The hub takes a gearmotor's torque to a rover wheel and carries the wheel in a bearing. Datum: the bearing's outboard face.

- Bearing: 15 x 24 x 7, inner ring 17.9 mm outside.
- Motor: 4 mm shaft, 3.5 across its flat. The shaft ends 2.9 inboard, and the flat covers its last 8 mm. A fixed wall stands 11.9 inboard, and the room round the shaft is 21 mm across. A 3 mm hole for a key comes in from the side, 9.4 inboard.
- Wheel: hexagon socket 17.4 across flats, from 2.8 to 7.6 outboard, then a 3.5 mm web with a 12.4 mm hole.
- A bought M12 x 1 nut, 5 thick, holds the wheel.
- A fixed cap with a 21 mm hole surrounds the first 2.2 mm outboard.

Peak torque is 0.88 N m. A 60 N side knock at the tread bends it with 2.9 N m. Thirty a year.

The largest section is a 17 mm hexagon, so I start from hexagon bar in 6061 and turn the rest. Journal and bore are cut in one chucking, so the wheel runs true to the motor.

From inboard: a 14.6 mm tail, the 15.01 mm journal for a light press in the bearing, and a 16.8 mm collar. The collar is 0.6 mm thick and bears only on the inner ring; without it the hexagon's corners would reach past that ring. The hexagon is 7 mm long, the M12 x 1 stub 8.5.

The weakest section is the thread's relief, 10.6 mm with a 4 mm bore: 2.9 N m gives 26 MPa.

An M3 x 8 set screw in the tail, 8.9 mm inboard, bears on the shaft's flat. It stands proud, so it also stops the hub from pulling out through the bearing. At 0.88 N m it is heavily loaded and needs an endurance test.

The part in build123d (millimetres):

```python
"""Wheel hub."""

import math
from collections import namedtuple
from functools import cache
from build123d import *

Y = Vector(0, 1, 0)
Z = Vector(0, 0, 1)
Bearing = namedtuple("Bearing", "bore outside width ring")
WHEEL_BEARING = Bearing(15, 24, 7, 17.9)  # 3802, two rows in angular contact
HEX, HEX_Y, HEX_L, STUB_D, STUB_L, STUB_CHAMFER, HUB_BORE = 17, 8, 5, 12, 8.5, 0.7, 4  # 17 mm model-car wheel hexagon, M12 x 1
RELIEF_D = 10.6
RELIEF = (1, 3)
HUB_COLLAR_D = 16.8
HUB_COLLAR = 0.6
HUB_TAIL_D = 14.6
HUB_TAIL = 4.5
SET_SCREW_Z = 2.6
CUP_FACE = 5.4
HUB_Y = CUP_FACE - WHEEL_BEARING.width - HUB_TAIL


def facing(origin, z=Z, x=None):
    return Plane(origin=tuple(origin), x_dir=x and tuple(x), z_dir=tuple(z))


def round_bar(plane, d, length, mode=Mode.ADD):
    with BuildSketch(plane) as outline:
        Circle(d / 2)
    extrude(outline.sketch, amount=length, dir=plane.z_dir, mode=mode)


def bore(plane, d, depth, lead=0.0):
    """A hole that enters at the plane and runs along its z, with a lead-in chamfer."""
    round_bar(plane, d, depth, Mode.SUBTRACT)
    if lead:
        add(Solid.make_cone(d / 2 + lead, d / 2, lead, plane), mode=Mode.SUBTRACT)


def prism(plane, points, length, mode=Mode.ADD, r=0.0):
    with BuildSketch(plane) as outline:
        Polygon(*points, align=None)
        if r:
            fillet(outline.vertices(), r)
    extrude(outline.sketch, amount=length, dir=plane.z_dir, mode=mode)


def polar(r, angle):
    return r * math.cos(math.radians(angle)), r * math.sin(math.radians(angle))


def hexagon(flats, shift=0.0):
    """Corners of a hexagon with a flat toward +x."""
    return [(x + shift, y) for x, y in (polar(flats / math.sqrt(3), 30 + 60 * k) for k in range(6))]


def revolved(points, mode=Mode.ADD):
    """A body of revolution about z from (r, z) points."""
    with BuildSketch(Plane.XZ) as outline:
        Polygon(*points, align=None)
    revolve(outline.sketch, Axis.Z, mode=mode)


HUB_SHOULDER, HUB_HEX_END, HUB_JOURNAL = CUP_FACE - HUB_Y, HEX_Y + HEX_L - HUB_Y, WHEEL_BEARING.bore + 0.01
HUB_PROFILE = [(HUB_TAIL_D / 2 - 0.4, 0), (HUB_TAIL_D / 2, 0.4), (HUB_TAIL_D / 2, HUB_TAIL - 0.4), (HUB_JOURNAL / 2, HUB_TAIL + 0.2), (HUB_JOURNAL / 2, HUB_SHOULDER), (HUB_COLLAR_D / 2, HUB_SHOULDER)]


@cache
def make_wheel_hub():
    """Along z: a tail with the set screw, which enters from +y, the journal, a collar, the hexagon and a threaded stub.
    z = 0 is the tail's inboard end; the datum, the bearing's outboard face, is at z = 11.5."""
    top, r = HUB_HEX_END + STUB_L, STUB_D / 2
    a, b = (HUB_HEX_END + z for z in RELIEF)
    with BuildPart() as part:
        revolved([(0, 0), *HUB_PROFILE, (HUB_COLLAR_D / 2, HUB_HEX_END), (r, HUB_HEX_END),
                  (r, a), (RELIEF_D / 2, a), (RELIEF_D / 2, b), (r, b), (r, top - STUB_CHAMFER), (r - STUB_CHAMFER, top), (0, top)])
        prism(facing((0, 0, HUB_SHOULDER + HUB_COLLAR), Z, Y), hexagon(HEX), HUB_HEX_END - HUB_SHOULDER - HUB_COLLAR)
        bore(Plane.XY, HUB_BORE, top, 0.3)
        bore(facing((0, 0, SET_SCREW_Z), Y), 3, HEX)
    return part.part


result = make_wheel_hub()
```
